The bridge ties together the tops of a vial crimper's two columns and holds the upper end of its height screw. Heights count from its underside, a flat face that the rising cylinder plate stops against. The columns are 25 mm thick, 80 mm apart and tapped M8, and they end at 2 mm. Midway between them stands the screw, 16 mm thick up to 4 mm, where its shoulder carries a ball bearing 28 mm across and 8 mm high. The handwheel's hub begins at 16.5 mm. As the carriage rises, a valve passes one end of the bridge, 58 mm from the screw's axis, and the cylinder passes 53 mm in front of it. The carriage's weight rests on another bearing in the base. But if the jaws are driven onto the nest, the screw pushes this bearing up with 1,319 N. Expect 5 to 40 °C and wiping with 70% ethanol. Yearly need: 500.

The main load is upward, from the bearing, so the bearing needs a stop above it. I mill the bridge from 6061-T6, 16 mm thick, and anodise it. That leaves 0.5 mm under the wheel's hub.

The bearing sits in a 28 mm bore, 13 mm deep from the top, under a circlip in a 29.4 mm groove. It has 1 mm free below and 0.5 mm above, so it follows the screw's shoulder and small length errors cannot clamp it. The groove's face sees 1,319 / 63 = 21 MPa.

The bridge bends between the columns with 1,319 × 80 / 4 = 26,400 N mm. Beside the groove, 26.6 mm of its 56 mm width is left, which gives 26,400 / (26.6 × 16² / 6) = 23 MPa.

Sockets 25 mm across and 2 mm deep hold the column tops at their spacing. The M8 heads are sunk 8.5 mm, with 5.5 mm of metal under them. At 114 mm long, the bridge clears the valve by 1 mm.

The part in FreeCAD (millimetres):

```python
"""Bridge."""

import FreeCAD as App
import Part
from FreeCAD import Vector

CLEARANCE = {4: 4.5, 5: 5.5, 8: 9}
COUNTERBORE = {4: 8, 5: 10, 8: 14}
COLUMN_D = 25
COLUMN_Y = 40
SOCKET = 2
BRIDGE_L, BRIDGE_W, BRIDGE_T, BRIDGE_R = 56, 114, 16, 15
SCREW_D = 16
BEARING_D = 28
BRIDGE_SEAT = 13
CLIP_SLOT, CLIP_EDGE = 1.3, 2.3  # groove for a circlip DIN 472 28 x 1.2
COLUMNS = [(0, -COLUMN_Y), (0, COLUMN_Y)]


def slab(length, width, radius, height):
    box = Part.makeBox(length, width, height, Vector(-length / 2, -width / 2, 0))
    corners = [e for e in box.Edges if e.BoundBox.ZLength > height / 2]
    return box.makeFillet(radius, corners)


def holes(points, d, bottom, top):
    return [Part.makeCylinder(d / 2, top - bottom, Vector(x, y, bottom)) for x, y in points]


def counterbored(points, m, top):
    return holes(points, CLEARANCE[m], 0, top) + holes(points, COUNTERBORE[m], top - m - 0.5, top)


INTERNAL_CIRCLIP_GROOVE = 29.4  # groove diameter

bridge = slab(BRIDGE_L, BRIDGE_W, BRIDGE_R, BRIDGE_T)
cutters = holes(COLUMNS, COLUMN_D, 0, SOCKET)
cutters += counterbored(COLUMNS, 8, BRIDGE_T)
cutters += holes([(0, 0)], BEARING_D, BRIDGE_T - BRIDGE_SEAT, BRIDGE_T)
cutters += holes([(0, 0)], SCREW_D + 1, 0, BRIDGE_T)
clip_top = BRIDGE_T - CLIP_EDGE
cutters += holes([(0, 0)], INTERNAL_CIRCLIP_GROOVE, clip_top - CLIP_SLOT, clip_top)
for cutter in cutters:
    bridge = bridge.cut(cutter)

result = bridge.removeSplitter()
Part.show(result)
```
